- Takes torque from a gearbox to an overhung pinion, through two bearings in one plate.
- Datum: the plate's outer face, on the axis. Distances run inward unless stated.
- Gearbox: 15 mm bore, 30 mm deep, outward from the datum; 5 mm key to DIN 6885.
- Bearing 6002, 15 mm bore: 0 to 9 mm. It floats in the plate.
- Bearing 6204, 20 mm bore: 27 to 41 mm. It is fixed in the plate and must locate the shaft.
- Pinion: 18 mm bore, 24 mm long, butting on the 6204 at 41 mm. It has a slot for a 6 mm key, and must have no play when the drive reverses.
- A beam face stands at 70 mm.
- Load: 22 N m. At 55 mm the teeth bring 1,000 N across, 381 N upward and 312 N endwise at 22 mm radius. A stop brings 2.5 times as much.
- 434 rpm, both ways; 200 a year.

The 6204 has to pass over the pinion's seat, so the diameters step down from a 26 mm collar both ways: 20 then 18 mm toward the pinion, and 15 mm toward the gearbox. The collar locates the 6204. A 19 mm shoulder, 2 mm long, meets the 6002's inner ring and keeps the collar off its shield.

The 20 mm seat stops 0.5 mm inside the bearing, so the pinion butts on the ring and not on a step. The 18 mm seat is ground to 18.03 mm for a press fit, and its keyway is P9, tight on the key. A circlip groove follows. The shaft ends 2 mm short of the beam.

The input end is the weakest section: 22 N m of twist on 15 mm, less the keyway, gives about 37 MPa of shear, or 93 MPa in a stop, which is low for 42CrMo4.

It is turned from both ends and the keyways are milled. All four fitted diameters are then ground in one holding, so they run true to each other. That holding is between centres, so each end has a 60° centre hole, 2.5 mm with a 5.3 mm mouth and 5.5 mm deep. With plain ends the shaft would have to go in a chuck, which covers the seats on one side, and the grinding would take two holdings.

CAD program (FreeCAD, mm):

```python
"""Shaft. z = 0 is the input end (15 g6, keyway to DIN 6885); both keyways lie toward +x."""

import math

import FreeCAD as App
import Part
from FreeCAD import Vector

LEAD_IN = 0.5
PINION_FACE = 20
PINION_BORE = 18
HUB_LENGTH = 4
PINION_LENGTH = HUB_LENGTH + PINION_FACE
DRIVE_THICK = 30
OUTER_BEARING = (15, 32, 9, 0.3, 4.8, 9)  # 6002-2Z, floating, C 5.85 kN, C0 2.85 kN; greased for life behind bright shields
INNER_BEARING = (20, 47, 14, 1, 7.9, 8)  # 6204-2RS, locating, C 13.5 kN, C0 6.55 kN; takes the helix's 312 N of side thrust
SHAFT_END, SHAFT_OUT = 14.99, 30
OUTER_SEAT, INNER_SEAT, PINION_SEAT = 15.01, 20.01, 18.03  # 15 k6, 20 k6 and 18 r6: the pinion is 0.012 to 0.034 tight
SHOULDER, SHOULDER_LENGTH, COLLAR = 19, 2, 26
UNDERCUT_DEPTH, UNDERCUT_WIDTH, UNDERCUT_RAMP, UNDERCUT_RADIUS = 0.2, 2, 0.8, 0.4  # DIN 509 E 0.4 x 0.2
INPUT_KEY = 5
INPUT_KEYWAY_DEPTH = 3
INPUT_KEYWAY = 20
INPUT_KEYWAY_START = 5
KEY = 6
KEYWAY_DEPTH = 3.5
KEY_LENGTH = 20
KEY_START = 2.5
KEYWAY_TIGHT = 0.03  # each keyway is P9, so much narrower than its key, for a load that reverses
CLIP_GROOVE = 17
CLIP_GROOVE_WIDTH = 1.3
SHAFT_TAIL, CLIP_PLAY = 3, 0.2
CENTRE_HOLE, CENTRE_MOUTH, CENTRE_DEPTH, CENTRE_ANGLE = 2.5, 5.3, 5.5, 60  # in both ends, to grind all seats in one holding
BEARING_STAND = 11
SEAT_FLOOR = INNER_BEARING[2] - BEARING_STAND
COLLAR_FROM = SHAFT_OUT + OUTER_BEARING[2]
COLLAR_TO = SHAFT_OUT + DRIVE_THICK - SEAT_FLOOR
PINION_AT = COLLAR_TO + INNER_BEARING[2]
STEP_AT = PINION_AT - LEAD_IN  # under the bearing's ring, so that the hub meets the ring
CLIP_AT, SHAFT_LENGTH = PINION_AT + PINION_LENGTH + CLIP_PLAY, PINION_AT + PINION_LENGTH + SHAFT_TAIL
KEYWAYS = [(INPUT_KEYWAY_START + INPUT_KEYWAY / 2, INPUT_KEYWAY, INPUT_KEY - KEYWAY_TIGHT, OUTER_BEARING[0] / 2 - INPUT_KEYWAY_DEPTH),
           (PINION_AT + KEY_START + KEY_LENGTH / 2, KEY_LENGTH, KEY - KEYWAY_TIGHT, PINION_BORE / 2 - KEYWAY_DEPTH)]


def undercut(seat, shoulder, way):
    """From a ground seat into the relief at its shoulder, as (radius, z); the seat lies on the side way."""
    floor = seat / 2 - UNDERCUT_DEPTH
    return [(seat / 2, shoulder + way * UNDERCUT_WIDTH), (floor, shoulder + way * (UNDERCUT_WIDTH - UNDERCUT_RAMP)), (floor, shoulder)]


def turned_profile(points, chamfers, fillets):
    """Face in the XZ plane through points (radius, z), with its listed square corners chamfered or rounded."""
    corners = [Vector(radius, 0, z) for radius, z in points]
    starts, stops, edges = [], [], []
    for i, corner in enumerate(corners):
        size = LEAD_IN if points[i] in chamfers else UNDERCUT_RADIUS if points[i] in fillets else 0
        back = (corners[i - 1] - corner).normalize()
        ahead = (corners[(i + 1) % len(corners)] - corner).normalize()
        starts.append(corner + back * size)
        stops.append(corner + ahead * size)
    for i, corner in enumerate(corners):
        edges.append(Part.LineSegment(stops[i - 1], starts[i]).toShape())
        if points[i] in chamfers:
            edges.append(Part.LineSegment(starts[i], stops[i]).toShape())
        elif points[i] in fillets:
            centre = starts[i] + stops[i] - corner
            middle = centre + (corner - centre).normalize() * UNDERCUT_RADIUS
            edges.append(Part.Arc(starts[i], middle, stops[i]).toShape())
    return Part.Face(Part.Wire(edges))


def keyway(middle, length, width, floor):
    """Round-ended cutter along z, from its floor out toward +x."""
    r = width / 2
    low, high = middle - length / 2 + r, middle + length / 2 - r
    a, b = Vector(floor, -r, low), Vector(floor, r, low)
    c, d = Vector(floor, r, high), Vector(floor, -r, high)
    slot = Part.Wire([
        Part.Arc(a, Vector(floor, 0, low - r), b).toShape(),
        Part.LineSegment(b, c).toShape(),
        Part.Arc(c, Vector(floor, 0, high + r), d).toShape(),
        Part.LineSegment(d, a).toShape(),
    ])
    return Part.Face(slot).extrude(Vector(width, 0, 0))


end, seat, groove, collar_at = SHAFT_END / 2, PINION_SEAT / 2, CLIP_GROOVE / 2, COLLAR_FROM + SHOULDER_LENGTH
reliefs = [undercut(OUTER_SEAT, COLLAR_FROM, -1), undercut(INNER_SEAT, COLLAR_TO, 1), undercut(PINION_SEAT, STEP_AT, 1)]
profile = turned_profile(
    [(0, 0), (end, 0), (end, SHAFT_OUT), (OUTER_SEAT / 2, SHAFT_OUT), *reliefs[0], (SHOULDER / 2, COLLAR_FROM), (SHOULDER / 2, collar_at),
     (COLLAR / 2, collar_at), (COLLAR / 2, COLLAR_TO), *reversed(reliefs[1]), (INNER_SEAT / 2, STEP_AT), *reversed(reliefs[2]),
     (seat, CLIP_AT), (groove, CLIP_AT), (groove, CLIP_AT + CLIP_GROOVE_WIDTH), (seat, CLIP_AT + CLIP_GROOVE_WIDTH), (seat, SHAFT_LENGTH), (0, SHAFT_LENGTH)],
    chamfers=[(end, 0), (COLLAR / 2, collar_at), (INNER_SEAT / 2, STEP_AT), (seat, SHAFT_LENGTH)],
    fillets=[(SHOULDER / 2, collar_at), *[relief[-1] for relief in reliefs]])
shaft = profile.revolve(Vector(0, 0, 0), Vector(0, 0, 1), 360)

mouth_depth = CENTRE_MOUTH / 2 / math.tan(math.radians(CENTRE_ANGLE / 2))
for z, way in [(0, 1), (SHAFT_LENGTH, -1)]:
    base, inward = Vector(0, 0, z), Vector(0, 0, way)
    shaft = shaft.cut(Part.makeCylinder(CENTRE_HOLE / 2, CENTRE_DEPTH, base, inward))
    shaft = shaft.cut(Part.makeCone(CENTRE_MOUTH / 2, 0, mouth_depth, base, inward))

for middle, length, width, floor in KEYWAYS:
    shaft = shaft.cut(keyway(middle, length, width, floor))

result = shaft
Part.show(result)
```
